Needed: 20,000 a year of the lower shell that joins a drone's rotor arm to its body. Datum: x left and y aft from the aircraft's middle, z = 0 on the metal seat inside the body.

The seat reaches x = 44.2 and has M3 threads at (41, -71.6), (41, -62.4) and (32.5, -67). A rib 5 mm high runs round its inner aft corner, at x = 28.2 and y = -56.6. A steel plate, 15.8 x 15.6, presses down under the screw heads. The body's side, at x = 47, has an opening from y = -77.3 to -56.7 and z = -0.2 to 16.5.

The rotor, at (191.5, -171), lifts 16 N. An upper shell closes the arm along a joint that rises from z = 14 at the body to 81.5 near the rotor. Its bosses end at (53.4, -87.3, 19.3), (53.9, -62.6, 13.6) and (64.7, -89.1, 23.5). A separate cap closes the motor pod from 7.5 mm inboard of the rotor axis outward.

Cables pass to the body through a 7.5 mm grommet at y = -70, z = 13.7. Rain gets into the pod and must not reach the body.

All of the rotor's lift enters the body through this shell, so the root decides it. I end it in a channel 20 wide, with a 2.8 mm floor and 2 mm sides, which slides through the opening and lies on the seat. At the body's side it carries 16 N x 145 mm = 2.3 N m. With about 155 mm³ of section modulus that is 15 MPa, modest for PA6-GF30. The rotor also stands 104 mm ahead of the channel's middle, which adds 1.7 N m of twist. The steel plate grips the floor almost to the body's side, so only a short length of open channel bears it; that is to be tested.

Injection moulding forms channel, shoulder and tube in one piece. The tube's walls are 1.7; the wall against the body is 3.2. Three wells let screws rise from below into the upper shell's bosses, and webs tie the two nearest wells to the root wall.

Water is handled in two steps. A dam as high as the joint crosses the tube where the pod's cap begins. Whatever passes it runs down the slope to a 2.5 mm weep hole at the lowest point of the shoulder, well below the grommet. More than half of the grommet's hole lies in this shell, open at the joint. The joint slants across it, so a round hole's forward edge would overhang by up to 0.7 mm and catch a core that lifts straight out. From the middle up I therefore run the hole's sides straight to the joint, with 0.7° of draft, and the mould needs no sliding core. This leaves a gap of up to 0.7 mm in the corner between the round grommet and the joint. Silicone round the grommet must fill it when the shells are joined, or water could pass there.

CAD program (CadQuery, mm):

```python
"""Front left arm bottom. The origin is on the rotor axis, x runs outward along the arm, and the brief's z = 0 lies at z = 73."""

import math
import cadquery as cq

DRAFT = 0.7
CLEAR = 2.3
WELL = 4.3
WELL_BOSS = 6.7
WELL_FLOOR = 1.5
HALF_WIDTH = 47
RIM_Z = 92
ARM_X, ARM_Y, ARM_ROOT = 191.5, -171, -70
ROOT_Z, ROOT_GAP = 87, 0.05
ARM_WALL, ROOT_WALL = 1.7, 3.2
ARM_TIP, ARM_BASE = (8, 7.2, 7.8), (9.6, 8.2, 10.8)  # half width, height above and depth below the seam
ARM_FLARE, FLARE_RUN = (10.5, 1.8, 12.5), 12  # what the shoulder adds to these, and how fast it dies away
NECK = [(56, 0, 0), (46, 0, 0), (38, 0, 0), (31, 0.1, 0.1), (25, 0.5, 0.6), (21, 1.1, 1.4), (17.5, 1.8, 2), (14, 2.6, 1.6),
        (11, 3.4, 0.4)]  # blend into the pod: from the rotor axis, added half width and height
POD_D, POD_TOP, POD_SEAM, POD_BOTTOM, POD_KINK = 33, 164, 154.5, 146, -13.5
SHOULDER_SCREWS = [(7, 10.5), (5.5, -10), (21, 5.5)]  # from 2 mm outside the body along the arm, and across it
POD_CAP_X = -7.5
WEEP_D = 2.5
TONGUE_IN, TONGUE_W, TONGUE_Z, TONGUE_T, TONGUE_SHIFT = 28.5, 20, 73, 2.8, 3
TONGUE_SCREWS = [(41, -4.6), (41, 4.6), (32.5, 0)]  # M3: x, and y from the tongue's middle
CLEAR_3 = 3.2
GROMMET_D = 7.5
BELL_D = 31

ARM_HEADING = math.atan2(ARM_Y - ARM_ROOT, ARM_X - HALF_WIDTH)
ARM_LENGTH = math.hypot(ARM_Y - ARM_ROOT, ARM_X - HALF_WIDTH)
ARM_SLOPE = (POD_SEAM - ROOT_Z) / (ARM_LENGTH + POD_KINK)
TONGUE_Y = ARM_ROOT + TONGUE_SHIFT


def lean(height, angle=DRAFT):
    return abs(height) * math.tan(math.radians(angle))


def prism(x0, x1, y0, y1, z0, z1, draft):
    """The rectangle at z0, extruded to z1; it narrows on the way by the draft."""
    width, length, by = x1 - x0, y1 - y0, 2 * lean(z1 - z0, draft)
    return (
        cq.Workplane("XY", origin=((x0 + x1) / 2, (y0 + y1) / 2, z0))
        .rect(width, length)
        .workplane(offset=z1 - z0)
        .rect(width - by, length - by)
        .loft(ruled=True)
    )


def pin(x, y, d, z0, z1, draft=DRAFT):
    """A boss or core pin, d across at z0 and narrowing toward z1."""
    return (
        cq.Workplane("XZ")
        .polyline([(0, z0), (d / 2, z0), (d / 2 - lean(z1 - z0, draft), z1), (0, z1)])
        .close()
        .revolve(360, (0, 0, 0), (0, 1, 0))
        .rotate((0, 0, 0), (0, 0, 1), 37)
        .translate((x, y, 0))
    )


def body_in_arm(shape):
    """From the aircraft's axes to those of the left arm."""
    return shape.translate((-ARM_X, -ARM_Y, 0)).rotate((0, 0, 0), (0, 0, 1), -math.degrees(ARM_HEADING))


def seam_z(x):
    return POD_SEAM + ARM_SLOPE * min(x - POD_KINK, 0)


def arm_point(run, across):
    """Sections lie along the body's side at the root, and swing square to the arm further out."""
    skew = math.tan(ARM_HEADING) * max(1 - max(run, 0) / 110, 0) ** 2
    return run - ARM_LENGTH + skew * across, across


def arm_section(run, wall, wider=0, higher=0):
    flare, along = math.exp(-run / FLARE_RUN), run / ARM_LENGTH
    half, up, down = (base + (tip - base) * along + extra * flare - wall * math.hypot(1, extra * flare / FLARE_RUN + rise)
                      for tip, base, extra, rise in zip(ARM_TIP, ARM_BASE, ARM_FLARE, (0, -ARM_SLOPE, ARM_SLOPE)))
    curves = []
    for high, keeled in ((up + higher, 0), (-down, 0.7 * flare)):
        side = [(1, 0), (0.96 - 0.08 * keeled, 1 - 0.5 * keeled), (0.5 - 0.3 * keeled, 1.1 + 0.25 * keeled)]
        points = []
        for v, w in side + [(-v, w) for v, w in reversed(side)]:
            x, y = arm_point(run, math.copysign(half + wider, high) * v)
            points.append(cq.Vector(x, y, POD_SEAM + ARM_SLOPE * (x - POD_KINK) + high * w + 0.3))
        curves.append(cq.Edge.makeBezier(points))
    return cq.Wire.assembleEdges(curves)


def pod_skin(wall=0):
    bottom, top = POD_BOTTOM + wall, POD_TOP - 1.2 * wall
    return (
        cq.Workplane("XZ")
        .polyline([(0, bottom), (POD_D / 2 - 0.3 - wall, bottom), (POD_D / 2 - wall, POD_SEAM),
                   (BELL_D / 2 + 0.2 - wall, top), (0, top)])
        .close()
        .revolve(360, (0, 0, 0), (0, 1, 0))
        .edges("<Z")
        .fillet(6 - wall)
    )


def arm_skin(wall=0):
    """Shoulder, tube and motor pod, or the room inside them."""
    tube = [arm_section(run, wall) for run in (-1, 3, 8, 15, 24, 36, 50, 65, 80, 95)]
    neck = [arm_section(ARM_LENGTH - back + wall / 2, wall, *blend) for back, *blend in NECK]
    return cq.Workplane(obj=cq.Solid.makeLoft(tube + neck)).union(pod_skin(wall))


def below_seam():
    """All that lies below the seam between the halves."""
    line = [(x, seam_z(x)) for x in (-280, POD_KINK, 80)]
    return (
        cq.Workplane("XZ", origin=(0, 120, 0))
        .polyline([*line, (80, POD_SEAM - 200), (-280, POD_SEAM - 200)])
        .close()
        .extrude(240)
    )


def outboard(wall=0):
    """All that lies beyond the arm's drafted root face."""
    return body_in_arm(
        cq.Workplane("XY")
        .box(700, 700, 300, centered=(True, True, False))
        .rotate((0, 0, 0), (0, 1, 0), 90 - DRAFT)
        .translate((HALF_WIDTH + ROOT_GAP + lean(6) + wall, 0, ROOT_Z))
    )


def arm_screws():
    """Where the halves are screwed together: x, y, and the height at which their bosses meet."""
    forward = math.copysign(1, ARM_HEADING)
    places = [arm_point(run + 2, forward * across) for run, across in SHOULDER_SCREWS]
    return [(x, y, seam_z(x) - 1) for x, y in places]


def grommet_hole():
    """Round below; from the middle up its sides open by the draft, so that a core lifts straight out."""
    r = GROMMET_D / 2
    u, v = r * math.cos(math.radians(DRAFT)), -r * math.sin(math.radians(DRAFT))
    half = r / math.cos(math.radians(DRAFT)) + lean(5)
    return body_in_arm(
        cq.Workplane("YZ", origin=(HALF_WIDTH + ROOT_GAP + lean(6) - 1.5, ARM_ROOT, ROOT_Z - 0.3))
        .moveTo(-u, v)
        .threePointArc((0, -r), (u, v))
        .lineTo(half, 5)
        .lineTo(-half, 5)
        .close()
        .extrude(ROOT_WALL + 2)
    )


def tongue(wall=0):
    """The channel that enters the body and is screwed to the metal seat"""
    half = TONGUE_W / 2 - wall
    return body_in_arm(
        prism(TONGUE_IN - wall, HALF_WIDTH + (-0.6 if wall else 1), TONGUE_Y - half, TONGUE_Y + half,
              TONGUE_Z + (TONGUE_T if wall else 0), RIM_Z + 5, -DRAFT)
    )


def beyond_cap_seam(shift=0):
    return prism(POD_CAP_X + shift, 40, -40, 40, POD_SEAM + 1, POD_BOTTOM - 1, -DRAFT)


def weep_hole():
    """At the lowest point of the shoulder, 13 below the grommet."""
    x, y = arm_point(ROOT_WALL + WEEP_D, 0)
    return pin(x, y, WEEP_D, ROOT_Z - 25, ROOT_Z - 8)


def arm_bottom():
    room = arm_skin(ARM_WALL).intersect(outboard(ROOT_WALL))
    for x, y, z in arm_screws():
        room = room.cut(pin(x, y, WELL_BOSS, z, z - 30, -DRAFT))
    # ties a boss to the root wall
    web = prism(-5, 0, -3, 3, -0.3, -30, -DRAFT).rotate((0, 0, 0), (0, 0, 1), -math.degrees(ARM_HEADING))
    for place in arm_screws()[:2]:
        room = room.cut(web.translate(place))
    room = room.cut(beyond_cap_seam(-ARM_WALL))  # a dam between the pod and the tube

    arm = (
        arm_skin()
        .intersect(outboard())
        .union(tongue().cut(tongue(2)))
        .cut(room)
        .intersect(below_seam())
        .cut(beyond_cap_seam())
    )
    for x, y, z in arm_screws():
        arm = arm.cut(pin(x, y, WELL, z - WELL_FLOOR, z - 30, -DRAFT))
        arm = arm.cut(pin(x, y, CLEAR, z + 0.1, z - 2))
    for x, y in TONGUE_SCREWS:
        arm = arm.cut(body_in_arm(pin(x, TONGUE_Y + y, CLEAR_3, TONGUE_Z + 3, TONGUE_Z - 1)))
    return arm.cut(grommet_hole()).cut(weep_hole())


result = arm_bottom()
```
